Our liquid handling workstation has a lift that raises a stack of pipette tip racks through the worktop. Design the guide that keeps the stack upright at one side; turned half round, it must also serve the other side. We need 300 a year.

Datum: stack centre on the lift's base plate, x sideways, y rearward, z up.
- Racks: 127.76 mm in x, 85.48 mm in y, loaded by hand from the front between z 0 and 440.
- Platform under the racks: travels from z 26 upward. Sides at x ±68, front edge at y -47. Slots at y 47 to 55 run in from each side to x ±49.
- Base plate: M4 threads at x ±55, y ±30.
- Worktop: 6 mm thick, surface at z 690, opening x ±72, front edge y -51.
- Stack sensor: outside the guide, looking in at y 0, z 650, with 3.4 mm holes 12 mm above and below.

Loads are knocks from a hand. Indoors, dry.

The guide must catch a leaning rack without touching the platform that passes it. I make it a channel, laser-cut and bent from 2 mm steel and powder coated. Its web stands at x 69 to 71, 1 mm outside the platform. Flanges 20 mm deep stand at y ±48 to ±50, so the front one passes ahead of the platform and the rear one runs in its slot. A rack has about 5 mm of play on every side.

Up to z 440 both flanges are cut away. The front must be open for loading, and cutting the rear alike lets one part serve both sides. What remains there is a strip, and a flat one, 90 x 2 mm, bends easily. So the guide is 688 mm high: its top stands inside the worktop's opening, 1 mm clear, which stops it leaning outward. That doesn't stop it leaning inward, where about 0.12 N at the top bends a flat strip by 1 mm, and the guide touches the platform. So the strip's edges are bent 15 mm outward from z 10 to 435, which makes it some 50 times as stiff. The middle of the web's top edge has a tab 20 mm wide, bent outward under the worktop at z 684 and held by an M3 x 10 countersunk screw.

The weakest place is now the 5 mm left flat between the bent edges and the flanges. The web beside it bends too, until the edges and flanges take hold, so it counts as some 25 mm of flat strip. Pushed inward there, at the middle of its width and held only at its ends, the guide gives 0.0055 mm per newton in the strip, 0.05 in and around the flat and 0.001 above. That is about 0.057 mm in all, so it takes only about 18 N to close the 1 mm gap. A harder knock, or one on an edge, can still make it touch for a moment.

I ask the worktop's designer for a 3.4 mm hole at x ±80, y 0, countersunk from above. I ask the wiring's designer to lead the stack sensor's 4 mm cable under the rear bent edge, where 10 mm is free above the base plate, and up between the edges.

A 26 mm foot takes two M4 screws. The sensor looks through an 8 mm hole; its M3 screws get four threads in the 2 mm web.

The part in CadQuery (millimetres):

```python
"""Magazine guide. One side of the shaft for a stack of racks: open to the front for loading, its top in the deck's opening"""

import cadquery as cq

SKIN = 2
FEED_Z = 300
FEED_PLATE = 10
FEED_TOP = 750
MAGAZINE_HALF = (71, 50)
MAGAZINE_FLANGE = 20
EYE_Z = 650
DECK = 1000
DECK_THICK = 6
EDGE = 15
EDGE_FROM = 10
TAB_WIDE = 20
TAB_SCREW_X = 80
FEED_FLOOR = FEED_Z + FEED_PLATE

x, y = MAGAZINE_HALF
top = DECK - 2 - FEED_FLOOR
flanges_from = FEED_TOP - FEED_FLOOR
web_half = y - 2 * SKIN - 1
bend = 2 * SKIN
edge_half = web_half + bend
tab_top = DECK - DECK_THICK - FEED_FLOOR

# Web with the foot bent up at its lower end
foot = (
    cq.Workplane("XZ")
    .moveTo(26 - x, 0)
    .lineTo(bend - x, 0)
    .tangentArcPoint((-x, bend), relative=False)
    .lineTo(-x, top)
    .lineTo(SKIN - x, top)
    .lineTo(SKIN - x, bend)
    .tangentArcPoint((bend - x, SKIN), relative=False)
    .lineTo(26 - x, SKIN)
    .close()
    .extrude(web_half, both=True)
)

# Edges beside the opening for loading, bent outward to stiffen the strip
edges = (
    cq.Workplane("XY", origin=(0, 0, EDGE_FROM))
    .moveTo(SKIN - x - EDGE, -edge_half)
    .lineTo(SKIN - x - bend, -edge_half)
    .tangentArcPoint((SKIN - x, bend - edge_half), relative=False)
    .lineTo(SKIN - x, edge_half - bend)
    .tangentArcPoint((SKIN - x - bend, edge_half), relative=False)
    .lineTo(SKIN - x - EDGE, edge_half)
    .lineTo(SKIN - x - EDGE, edge_half - SKIN)
    .lineTo(SKIN - x - bend, edge_half - SKIN)
    .tangentArcPoint((-x, edge_half - bend), relative=False)
    .lineTo(-x, bend - edge_half)
    .tangentArcPoint((SKIN - x - bend, SKIN - edge_half), relative=False)
    .lineTo(SKIN - x - EDGE, SKIN - edge_half)
    .close()
    .extrude(flanges_from - 5 - EDGE_FROM)
)

# Side flanges, above the opening for loading
channel = (
    cq.Workplane("XY", origin=(0, 0, flanges_from))
    .moveTo(MAGAZINE_FLANGE - x, -y)
    .lineTo(bend - x, -y)
    .tangentArcPoint((-x, bend - y), relative=False)
    .lineTo(-x, y - bend)
    .tangentArcPoint((bend - x, y), relative=False)
    .lineTo(MAGAZINE_FLANGE - x, y)
    .lineTo(MAGAZINE_FLANGE - x, y - SKIN)
    .lineTo(bend - x, y - SKIN)
    .tangentArcPoint((SKIN - x, y - bend), relative=False)
    .lineTo(SKIN - x, bend - y)
    .tangentArcPoint((bend - x, SKIN - y), relative=False)
    .lineTo(MAGAZINE_FLANGE - x, SKIN - y)
    .close()
    .extrude(top - flanges_from)
)

# Tab bent outward under the deck, between two slots, with its M3 thread
tab_slot = (
    cq.Workplane("XY", origin=(SKIN / 2 - x, 0, tab_top - bend))
    .rect(2 * SKIN, TAB_WIDE + 2 * SKIN)
    .extrude(10)
)
tab = (
    cq.Workplane("XZ")
    .moveTo(-x, tab_top - 10)
    .lineTo(-x, tab_top - bend)
    .tangentArcPoint((SKIN - x - bend, tab_top - SKIN), relative=False)
    .lineTo(-TAB_SCREW_X - 6, tab_top - SKIN)
    .lineTo(-TAB_SCREW_X - 6, tab_top)
    .lineTo(SKIN - x - bend, tab_top)
    .tangentArcPoint((SKIN - x, tab_top - bend), relative=False)
    .lineTo(SKIN - x, tab_top - 10)
    .close()
    .extrude(TAB_WIDE / 2, both=True)
)
tab_screw = (
    cq.Workplane("XY", origin=(-TAB_SCREW_X, 0, tab_top - SKIN))
    .circle(3 / 2)
    .extrude(SKIN)
)

# Opening for the eye, with its M3 screws above and below
eye = cq.Workplane("YZ", origin=(-x, 0, EYE_Z)).circle(8 / 2).extrude(SKIN)
eye_screws = (
    cq.Workplane("YZ", origin=(-x, 0, EYE_Z))
    .pushPoints([(0, -12), (0, 12)])
    .circle(3 / 2)
    .extrude(SKIN)
)

# Clearance for the M4 screws through the foot
magazine_screws = (
    cq.Workplane("XY")
    .pushPoints([(16 - x, -30), (16 - x, 30)])
    .circle(4.5 / 2)
    .extrude(SKIN)
)

guide = foot.union(edges).union(channel).cut(tab_slot).union(tab)
result = guide.cut(eye).cut(magazine_screws).cut(eye_screws).cut(tab_screw)
```
